This part is one half of a sliding bar that pushes a desk riser's legs. The halves stand out on either side of a steel sleeve, 28 mm outside diameter, which draws them along. A 10 mm rod moves inside the sleeve, so nothing may pass through it. Distances are from the sleeve's axis.

- The outer end face comes at 80.7 mm; a leg's bush begins at 81 mm.
- A shoulder screw enters there: 11.9 mm shank to 12 mm deep, stopping on a 118° cone; 9 mm neck; M10 thread from 15 to 29 mm deep.
- A torsion spring is wound round the part from 19 to 73 mm. Its inside diameter shrinks from 22.5 to 21.9 mm in use and must stay free.
- Load: 1,250 N along the sleeve's direction, at 92 mm.
- Rigid joint to the sleeve. 40,000 halves a year.

The joint at the sleeve carries the most: 1,250 N × 78 mm from its surface = 98 N m. A solid 20 mm bar has a modulus of 785 mm³, so the stress is 124 MPa. S355 takes that with reserve and welds well. A 20 mm bar also leaves the tightened spring almost 1 mm all round.

The inner end is milled to a saddle of 14 mm radius, which fits the sleeve closely for the weld and stays out of its bore.

The outer end is drilled in steps. A 12 mm seat, 12 mm deep, supports the shank. A 10.5 mm relief runs on to 16 mm and leaves a ring of the cone for the shoulder to stop on. The M10 thread follows, to 33 mm, in a core hole 38 mm deep, so the screw's tip never bottoms.

Bright round bar needs no turning outside. Sawing, then milling, drilling and tapping make the piece.

The model, in CadQuery:

```python
"""Cross bar."""

from math import radians, tan
import cadquery as cq

LEG = 20
INNER_Y = 92
FLANGE_T = 1
END_PLAY = 0.3
AXLE_THREAD = 10
BAR_D, BAR_SADDLE, BAR_SEAT_D, BAR_SEAT_L = 20, 11, 12, 12  # the axle's shank stands in the seat, and bears on its cone
BAR_RELIEF_D, BAR_RELIEF_L, BAR_CORE_D, BAR_CORE_L, BAR_THREAD_L, DRILL_CONE = 10.5, 16, 8.5, 38, 33, 31
SLEEVE_D = 28
BAR_END = INNER_Y - LEG / 2 - FLANGE_T - END_PLAY

slope = tan(radians(DRILL_CONE))

sleeve = cq.Workplane("XY").circle(SLEEVE_D / 2).extrude(BAR_D, both=True)

bore = (
    cq.Workplane("XY", origin=(BAR_END, 0, 0))
    .polyline([
        (0, 0),
        (0, BAR_SEAT_D / 2),
        (-BAR_SEAT_L, BAR_SEAT_D / 2),
        (-BAR_SEAT_L - (BAR_SEAT_D - BAR_RELIEF_D) / 2 * slope, BAR_RELIEF_D / 2),
        (-BAR_RELIEF_L, BAR_RELIEF_D / 2),
        (-BAR_RELIEF_L - (BAR_RELIEF_D - AXLE_THREAD) / 2 * slope, AXLE_THREAD / 2),
        (-BAR_THREAD_L, AXLE_THREAD / 2),
        (-BAR_THREAD_L, BAR_CORE_D / 2),
        (-BAR_CORE_L, BAR_CORE_D / 2),
        (-BAR_CORE_L - BAR_CORE_D / 2 * slope, 0),
    ])
    .close()
    .revolve(360, (0, 0, 0), (1, 0, 0))
)

bar = (
    cq.Workplane("YZ")
    .workplane(offset=BAR_SADDLE)
    .circle(BAR_D / 2)
    .extrude(BAR_END - BAR_SADDLE)
    .cut(sleeve)
    .cut(bore)
)

result = bar
```
